This plate is the upper of two that hold a heavy drone's eight arm clamps and carry its electronics; 100 are needed a year. From its centre, x forward, clamps lie at (±334.2, ±83.2) mm turned 25° from x, and (±241.3, ±188.3) turned 75°; each, x outward, has M6 threads at (±52, ±12), 10 mm bosses 2.8 mm high (0.5 chamfered) at (26, 12) and (−26, −12) pushing 6.6 kN in-plane, a 9.5 mm screw head at (0, 0) and 4 mm keys at (0, 33.5) and (±44, 33.5), all reached from above. M5 threads lie at (0, 0), (±128, 0), (±30, ±280) and (±70, ±280), M3 modules at (202/262, ±32) and (−202/−262, 0 and 62), and boards at (−112/−12, ±37) and (−265/−199, −40/−84), with cables rising beside them, inside covers at x ±435, y ±257 and 390 on the 45° corners, open where |x| < 89.

The clamps decide the material. Below their chamfers, two bosses share 6.6 kN over 2.3 mm of height: 6,600 / (2 × 10 × 2.3) = 143 MPa of bearing pressure, which 7075-T6 carries easily. A 3 mm sheet just covers the bosses' height.

The outline and windows are laser-cut. The boss holes are drilled and reamed to 10 mm, since slack there would let an arm rock. The holes for the boards are 4.2 mm, for pressed-in standoffs.

Holes of 7 mm pass the keys and 10.5 mm holes pass the peg screws, so an arm comes out with the plate in place. Two windows of 300 × 100 mm at y ±114 let the cables up beside the boards and save weight; their 20 mm corners avoid sharp notches. Two more of 60 × 60 mm lie at x ±350.

The outline follows the covers with bevelled corners, and a tongue 175 mm wide reaches out on each side to the M5 threads at y ±280.

The part in CadQuery (millimetres):

```python
"""Top plate."""

import math
import cadquery as cq

ARM_Z = 573  # height of the arm tubes' axes
END_ARM = dict(motor=(1303, 535), heading=25, reach=747)  # reach: from the fold pin
SIDE_ARM = dict(motor=(540, 1303), heading=75, reach=832)
ARM_PLAN = [(END_ARM, 1, 1), (SIDE_ARM, 1, 1), (SIDE_ARM, -1, 1), (END_ARM, -1, 1), (END_ARM, -1, -1), (SIDE_ARM, -1, -1), (SIDE_ARM, 1, -1), (END_ARM, 1, -1)]
PLATE_T = 3
PLATE_X, PLATE_Y, PLATE_CORNER = 421, 252, 533  # corner: x + y along the bevelled sides
CABLE_WINDOW, CABLE_WINDOW_Y, END_WINDOW, END_WINDOW_X, WINDOW_R = (300, 100), 114, (60, 60), 350, 20
CLAMP_LEG = 12
CLAMP_ROW = 52
EAR_SCREWS = [(x, 33.5) for x in (-44, 0, 44)]
KEY_HOLE_D = 7
CLAMP_BOSS_D = 10
CLAMP_BOSSES = [(26, CLAMP_LEG), (-26, -CLAMP_LEG)]
PEG_HOLE_D = 10.5
FRAME_POSTS = [(128, 0), (0, 0), (-128, 0)]
CLAMP_X = -322
CLEAR = {3: 3.4, 4: 4.5, 5: 5.5, 6: 6.6}  # clearance holes
STANDOFF_D = 4.2
HOLDER_W = 179
BULKHEAD_Y = 280
BULKHEAD_T = 16
BULKHEAD_SCREW_X = 70
DOCK_SCREW_X = 30
MODULE_X = 232
MODULE_SCREW_X = 30
CONVERTER_Y = 32
RELEASE_Y = 62
HUB_BOARD_X = -62
HUB_BOARD_HOLES = (50, 37)
RELEASE_BOARD_HOLES = (33, 22)


def signs(x, y):
    return [(sx * x, sy * y) for sx in (1, -1) for sy in (1, -1)]


def point(place, x=0, y=0):
    return (place * cq.Location((x, y, 0))).toTuple()[0][:2]


HEADINGS = [math.degrees(math.atan2(sy * math.sin(math.radians(a["heading"])), sx * math.cos(math.radians(a["heading"])))) for a, sx, sy in ARM_PLAN]
PODS = [cq.Location((sx * a["motor"][0], sy * a["motor"][1], ARM_Z), (0, 0, h)) for (a, sx, sy), h in zip(ARM_PLAN, HEADINGS)]
FOLDS = [pod * cq.Location((-a["reach"], 0, 0)) for pod, (a, _, _) in zip(PODS, ARM_PLAN)]
CLAMPS = [fold * cq.Location((CLAMP_X, 0, 0)) for fold in FOLDS]
CLAMP_BOLTS = [point(clamp, x, y) for clamp in CLAMPS for x, y in signs(CLAMP_ROW, CLAMP_LEG)]
CLAMP_SEATS = [point(clamp, x, y) for clamp in CLAMPS for x, y in CLAMP_BOSSES]
BULKHEAD_BOLTS, DOCK_BOLTS = signs(BULKHEAD_SCREW_X, BULKHEAD_Y), signs(DOCK_SCREW_X, BULKHEAD_Y)
CONVERTERS, RADIO, RELEASE_CONVERTER, RELEASE_BOARD = [(MODULE_X, CONVERTER_Y), (MODULE_X, -CONVERTER_Y)], (-MODULE_X, 0), (-MODULE_X, RELEASE_Y), (-MODULE_X, -RELEASE_Y)
BOARD_POSTS = [(HUB_BOARD_X + x, y) for x, y in signs(*HUB_BOARD_HOLES)] + [(RELEASE_BOARD[0] + x, RELEASE_BOARD[1] + y) for x, y in signs(*RELEASE_BOARD_HOLES)]
MODULE_SCREWS = [(x + dx, y) for x, y in (*CONVERTERS, RADIO, RELEASE_CONVERTER) for dx in (MODULE_SCREW_X, -MODULE_SCREW_X)]


def plate_outline():
    corners = [(PLATE_X, PLATE_CORNER - PLATE_X), (PLATE_CORNER - PLATE_Y, PLATE_Y), (HOLDER_W / 2 - 2, PLATE_Y), (HOLDER_W / 2 - 2, BULKHEAD_Y + BULKHEAD_T / 2 + 1)]
    half = corners + [(-x, y) for x, y in reversed(corners)]
    return half + [(-x, -y) for x, y in half]


def top_plate_holes():
    return [
        (CLEAR[5], BULKHEAD_BOLTS + FRAME_POSTS + DOCK_BOLTS),
        (CLEAR[6], CLAMP_BOLTS),
        (CLEAR[3], MODULE_SCREWS),
        (KEY_HOLE_D, [point(clamp, *p) for clamp in CLAMPS for p in EAR_SCREWS]),  # a key frees an arm with the plate on
        (PEG_HOLE_D, [point(clamp) for clamp in CLAMPS]),
        (STANDOFF_D, BOARD_POSTS),
        (CLAMP_BOSS_D, CLAMP_SEATS),
    ]


def windows(size, places):
    return cq.Workplane("XY").pushPoints(places).rect(*size).extrude(PLATE_T).edges("|Z").fillet(WINDOW_R)


plate = cq.Workplane("XY").polyline(plate_outline()).close().extrude(PLATE_T).edges("|Z").fillet(4)
plate = plate.cut(windows(CABLE_WINDOW, [(0, CABLE_WINDOW_Y), (0, -CABLE_WINDOW_Y)]))
plate = plate.cut(windows(END_WINDOW, [(END_WINDOW_X, 0), (-END_WINDOW_X, 0)]))
for d, places in top_plate_holes():
    plate = plate.cut(cq.Workplane("XY").pushPoints(places).circle(d / 2).extrude(PLATE_T))

result = plate
```
